- Holds the supply cable's gland and the gas inlet at the rear of a furnace, and keeps them in place when the rear cover is taken off.
- Sideways sizes run from the inner face of the right rear upright, heights from the floor. The upright is 35 square tube with outer corners of radius 3.
- Cable gland: M40, axis at 45 and 380 high. Its locknut is 50 across flats.
- Gas union: M16, axis at 85 and 295 high, hexagon 19.
- The gland's thread is 15 long behind its washer, and its locknut takes 8 of that.
- The rear cover has a notch open toward the upright, 113 wide, from 262 to 418 high. Nothing may hook behind the cover.
- Load: a tug on the 26 mm cable, taken as 100 N straight to the rear.
- Indoors; 60 a year.

If the fittings sat in the rear cover, cable and gas line would have to be undone each time it came off. So they get a plate of their own, welded to the upright by one edge.

It measures 110 x 150, which leaves 3 to the notch on its three free sides. I set its face 3 inside the frame's rear face, where the tube's rounded corner ends and its flat side begins, so the edge meets flat metal.

Laser-cut S235 of 3.04 is enough. A 100 N tug at 45 from the weld gives 4.5 N m, and on 150 x 3.04² / 6 = 231 mm³ that is 19 MPa. The gland's thread also has room for it, as 15 - 8 leaves 7.

The holes are 40.5 and 16.5, half a millimetre over the threads. The locknut's corners stay about 6 inside the upper edge and 16 off the upright. The plate is coated together with the frame.

The model, in FreeCAD:

```python
"""Entry plate, seen from behind the furnace.

The origin is the middle of its outer face, 55 from the upright and 340 above the floor.
x runs away from the upright, so the welded edge is at x = -55; y is up and z looks to the rear.
"""

import FreeCAD as App
import Part
from FreeCAD import Vector

TAB_T = 3.04
WIDTH = 860
TUBE = 35
BAY_W = WIDTH - 2 * TUBE
ENTRY = (110, 150)
ENTRY_Z = 340
ENTRY_X = (BAY_W - ENTRY[0]) / 2
GLAND_AT, GAS_UNION_AT = (350, 380), (310, 295)  # x from the furnace's middle toward the upright, whose inner face is at 395; z from the floor
UNION_M = 16
GLAND_M = 40

plate = Part.makeBox(*ENTRY, TAB_T, Vector(-ENTRY[0] / 2, -ENTRY[1] / 2, -TAB_T))
corners = [e for e in plate.Edges if e.BoundBox.ZLength > TAB_T / 2]
plate = plate.makeFillet(3, corners)

for (x, z), d in ((GLAND_AT, GLAND_M), (GAS_UNION_AT, UNION_M)):
    hole = Part.makeCylinder(
        d / 2 + 0.25, TAB_T + 2, Vector(ENTRY_X - x, z - ENTRY_Z, -TAB_T - 1)
    )
    plate = plate.cut(hole)

result = plate
Part.show(result)
```
